Robot fingers must hold wet plates, cutlery and towels without scratching them. The fingers themselves are hard nylon, so each needs a gripping face. 400 a year, plus spares, since hirers wear them out.

- The finger's inner face is flat. It tapers evenly from 34 mm wide at its root to 8 mm at the tip, over 56 mm.
- With the gripper shut, the two opposite faces are 3 mm apart, and the gripping faces should just meet.
- Objects are held mostly in the last 40 mm.
- Each finger presses with 50 N. Together the two hold 1.5 kg.
- Water, washing-up liquid, cooking oil and fat.
- Nothing may stand proud of the finger's edges, or it will be peeled off.
- Replaced at a depot with hand tools.

Two pads share the 3 mm gap, so each is 1.5 mm thick, a stock sheet thickness. A flat pad can be laser-cut from sheet and glued on, which needs no mould and makes spares cheap.

NBR suits the kitchen because it stands oil and fat. The grip asks little of it: 1.5 kg is 14.7 N, shared by two faces at 50 N, so a friction of 0.15 is enough. Dry rubber gives several times that; a wet, greasy plate is to be tested.

The pad covers the last 40 mm of the finger, less 0.5 mm at the tip. It follows the taper 0.5 mm inside each edge, from 25.6 mm wide to 7.2 mm at the tip. The full width would leave no margin: a few tenths of a millimetre of error in cutting, or in gluing by hand, would put an edge proud of the finger, where it will be peeled off. Its area is about 645 mm², which makes the mean pressure 0.08 MPa, gentle on thin china. The corners have a 1.5 mm radius, because a sharp corner is where a glued pad starts to lift.

The part in build123d (millimetres):

```python
"""Finger pad. x runs toward the fingertip, from a point 124 behind the finger's root; y = 0 is the gripping face, y = PAD_T the glued one."""

from functools import cache
from build123d import *

FINGERTIP = 180
PAD_T = 1.5
FINGER_BASE = 124
PAD_FROM = 140
PAD_INSET = 0.5  # sides and tip lie so far inside the finger's edges: room for errors in cutting and gluing
BLADE_HALF = (17, 4)


def at_y(y):
    """Sketch plane with axes x and z; it extrudes toward -y."""
    return Plane.XZ.offset(-y)


def outline(points, mode=Mode.ADD):
    """A polygon of a sketch, whichever way round its corners are listed."""
    area = sum(a[0] * b[1] - b[0] * a[1] for a, b in zip(points, [*points[1:], points[0]]))
    Polygon(*(points if area > 0 else points[::-1]), align=None, mode=mode)


def only(builder):
    return builder.part.solid()


def blade_half(x):
    return BLADE_HALF[1] + (BLADE_HALF[0] - BLADE_HALF[1]) * (FINGERTIP - x) / (FINGERTIP - FINGER_BASE)


def pad_outline():
    end = FINGERTIP - PAD_INSET
    root, tip = (blade_half(x) - PAD_INSET for x in (PAD_FROM, end))
    with BuildSketch() as s:
        outline([(PAD_FROM, -root), (end, -tip), (end, tip), (PAD_FROM, root)])
        fillet(s.vertices(), 1.5)
    return s.sketch


@cache
def make_finger_pad():
    with BuildPart() as p:
        extrude(at_y(PAD_T) * pad_outline(), amount=PAD_T)
    return only(p)


result = make_finger_pad()
```
